The lid closes a pool robot's watertight unit and carries its pump motor. Datum is the joint with the housing, heights upward. The housing has a spigot 114 mm across and 5 mm high, with a 2.5 mm O-ring round its foot, and eight 2.9 mm screws come up at radius 63.2. The whole unit, 1.55 kg, hangs from the robot's cover by four 3.5 mm screws at radius 84, 45 degrees off the axes, faces at 25.8. Inside, the motor hangs on a plate whose top is at 14.3, with two screws 56 mm apart along y. The motor's 12.9 mm pilot ends at 16.8 and must be centred. Its 8 mm shaft leaves through two lip seals, 8 x 14 x 4. A circuit board hangs at 5.8 on three screws, radius 44, at 90, 180 and 270 degrees. Beyond radius 15, a funnel turns above 30.6. Depth is 2 m.

The shaft has to run true in its seals, so one moulding holds both the seals and the motor. Their seat is 14 mm across and 8 mm deep. Under it, a sleeve with a bore of about 13 mm centres the motor's pilot to about 0.1 mm a side. Both are formed in ABS by the same injection mould.

The O-ring lies in a groove 2 mm high and 3.2 mm wide, which squeezes its cord by 20%. The eight screw bosses stand outside it, so their threads can't leak inward. An open trough between them keeps the rim's walls thin.

The roof is 3.4 mm thick. Two metres of water, 0.02 MPa, give 1.24 x 0.02 x 57² / 3.4² = 7 MPa, which is low for ABS. Four hollow ears, 14 mm wide and 9 mm deep, reach the cover's screws. Posts under the roof take the motor's plate and the board, with blind pilots that don't pierce it.

CAD program (FreeCAD, mm):

```python
"""Housing lid. Its joint with the housing, the datum, lies at z = 72.2 (LID_Z); z is upward."""

import math
import FreeCAD as App
import Part
from FreeCAD import Vector

DRAFT = 0.7
WALL = 3.4
CORNERS = (45, 135, 225, 315)  # the four ears
HANGER_AT = 84
CAN_R = 57
LID_Z = 72.2
LID_TOP = 98
LID_ROOF = LID_TOP - WALL
LID_R, LID_SCREW_AT, LID_SCREWS = 68, 63.2, 8
GLAND_H = 2
GLAND_W = 3.2
EAR_W, EAR_H, LID_RIB_T = 14, 9, 1.5
MOTOR_Z = 85
MOTOR_PILOT = 13
PLATE_T = 1.52
PLATE_HOLES = 56
SHAFT_D = 8
SEAL_D = 14
SEAL_W = 4
SEAL_Z = 95
BOARD_Z = 78
BOARD_SCREW_AT, BOARD_SCREWS = 44, (90, 180, 270)
MEDIUM = (2.9, 2.3, 3.2, 7)
LARGE = (3.5, 2.8, 3.9, 8)


def lean(length, draft=DRAFT):
    """How far a drafted wall moves in over its length."""
    return abs(length) * math.tan(math.radians(draft))


def around(angles, r=0):
    return [App.Placement(Vector(0, 0, 0), App.Rotation(Vector(0, 0, 1), a))
            * App.Placement(Vector(r, 0, 0), App.Rotation()) for a in angles]


def copies(shape, places):
    """The shape, once at each place."""
    return [shape.transformed(place.toMatrix()) for place in places]


def outline(points):
    """A closed wire through points; a third number rounds that corner."""
    corners = []
    for i, p in enumerate(points):
        corner = Vector(p[0], p[1], 0)
        if len(p) == 3:
            before, after = points[i - 1], points[(i + 1) % len(points)]
            a = (Vector(before[0], before[1], 0) - corner).normalize()
            b = (Vector(after[0], after[1], 0) - corner).normalize()
            half = a.getAngle(b) / 2
            setback = p[2] / math.tan(half)
            middle = corner + (a + b).normalize() * (p[2] / math.sin(half) - p[2])
            corners.append((corner + a * setback, middle, corner + b * setback))
        else:
            corners.append((corner,))
    edges = []
    for i, corner in enumerate(corners):
        edges.append(Part.LineSegment(corners[i - 1][-1], corner[0]).toShape())
        if len(corner) == 3:
            edges.append(Part.Arc(*corner).toShape())
    return Part.Wire(edges)


def turned(profile):
    """Feature: a profile of (radius, z) revolved about z."""
    face = Part.Face(outline(profile).rotated(Vector(0, 0, 0), Vector(1, 0, 0), 90))
    return face.revolve(Vector(0, 0, 0), Vector(0, 0, 1), 360)


def peg(d, z0, z1, draft=DRAFT):
    """Feature: a round boss or cored hole, d across at z0, that narrows toward z1."""
    base, along = Vector(0, 0, z0), Vector(0, 0, z1 - z0)
    if draft:
        return Part.makeCone(d / 2, d / 2 - lean(z1 - z0, draft), abs(z1 - z0), base, along)
    return Part.makeCylinder(d / 2, abs(z1 - z0), base, along)


def pilot(size, z0, z1):
    """Feature: a cored blind hole for a thread-forming screw, which enters at z0."""
    return peg(size[1] + lean(z1 - z0, 0.6), z0, z1, draft=0.6)


def drafted(shape, z0, z1, inset=0, draft=DRAFT):
    """Feature: the outline shape(inset) at z0, extruded to z1 with draft."""
    start = shape(inset).translated(Vector(0, 0, z0))
    end = shape(inset + lean(z1 - z0, draft)).translated(Vector(0, 0, z1))
    return Part.makeLoft([start, end], True, True)


def oblong(length, width, x=0, y=0, corner=0):
    """A rectangle as an outline for drafted()."""
    def shape(inset):
        u, v = length / 2 - inset, width / 2 - inset
        rounding = (corner - inset,) if corner else ()
        return outline([(x + i * u, y + j * v) + rounding
                        for i, j in ((-1, -1), (1, -1), (1, 1), (-1, 1))])
    return shape


PLATE_SCREWS = [App.Placement(Vector(0, side * PLATE_HOLES / 2, 0), App.Rotation()) for side in (1, -1)]

bore, gland, plate = CAN_R + 0.3, CAN_R + GLAND_W, MOTOR_Z + PLATE_T

ear_shape = oblong(2 * (HANGER_AT - LID_R) + EAR_W, EAR_W, LID_R, corner=EAR_W / 2 - 0.1)
ear = drafted(ear_shape, LID_TOP, LID_TOP - EAR_H)
ear = ear.cut(drafted(ear_shape, LID_TOP - EAR_H, LID_ROOF, inset=2.2))
ear = ear.cut(peg(LARGE[2], LID_TOP, LID_ROOF, draft=0).translated(Vector(HANGER_AT, 0, 0)))
ear = ear.cut(peg(2 * LID_R - 2, LID_Z, LID_TOP, draft=0))

lid = turned([(0, LID_TOP), (gland - 0.6, LID_TOP, 1), (gland - 0.3, LID_Z + 4), (LID_R - 2.3, LID_Z + 4), (LID_R - 2, LID_TOP), (LID_R, LID_TOP),
              (LID_R - 0.3, LID_Z), (gland, LID_Z), (gland, LID_Z + GLAND_H), (bore + 0.3, LID_Z + GLAND_H), (bore, LID_Z + GLAND_H + 0.5), (bore - 0.3, LID_ROOF, 1), (0, LID_ROOF)])
lid = lid.fuse(copies(ear, around(CORNERS))).removeSplitter()

step = 360 / LID_SCREWS
screws = around([i * step for i in range(LID_SCREWS)], LID_SCREW_AT)
lid = lid.fuse(copies(peg(MEDIUM[3] + 0.9, LID_Z + 3, LID_TOP - 1.2), screws)).removeSplitter()
lid = lid.cut(copies(pilot(MEDIUM, LID_Z, LID_Z + 12.5), screws))
lid = lid.cut(copies(peg(MEDIUM[1] + 2.4, LID_TOP, LID_Z + 12), screws))

ribs = around([(i + 0.5) * step for i in range(LID_SCREWS)], LID_SCREW_AT)
rib = drafted(oblong(8, LID_RIB_T + 0.3), LID_Z + 3, LID_TOP - 1.2, draft=0.6)
lid = lid.fuse(copies(rib, ribs)).removeSplitter()

# the seals' seat, and under it the sleeve that centres the motor
lid = lid.fuse([peg(SEAL_D + 5.4, LID_TOP, SEAL_Z + 2 * SEAL_W + 0.8),
                peg(SEAL_D + 3.6, LID_ROOF, plate)]).removeSplitter()
lid = lid.cut(turned([(0, plate), (MOTOR_PILOT / 2 + 0.5, plate), (MOTOR_PILOT / 2 + 0.1, plate + 0.5), (MOTOR_PILOT / 2, SEAL_Z - 2.5), (SHAFT_D / 2 + 0.6, SEAL_Z - 2.5),
                      (SHAFT_D / 2 + 0.6, SEAL_Z), (SEAL_D / 2, SEAL_Z), (SEAL_D / 2, SEAL_Z + 2 * SEAL_W), (SEAL_D / 2 + 0.4, SEAL_Z + 2 * SEAL_W + 0.8),
                      (0, SEAL_Z + 2 * SEAL_W + 0.8)]))

for places, foot in ((PLATE_SCREWS, plate), (around(BOARD_SCREWS, BOARD_SCREW_AT), BOARD_Z)):
    lid = lid.fuse(copies(peg(MEDIUM[3], LID_ROOF, foot), places)).removeSplitter()
    lid = lid.cut(copies(pilot(MEDIUM, foot, LID_ROOF + 0.7), places))

result = lid.removeSplitter()
Part.show(result)
```
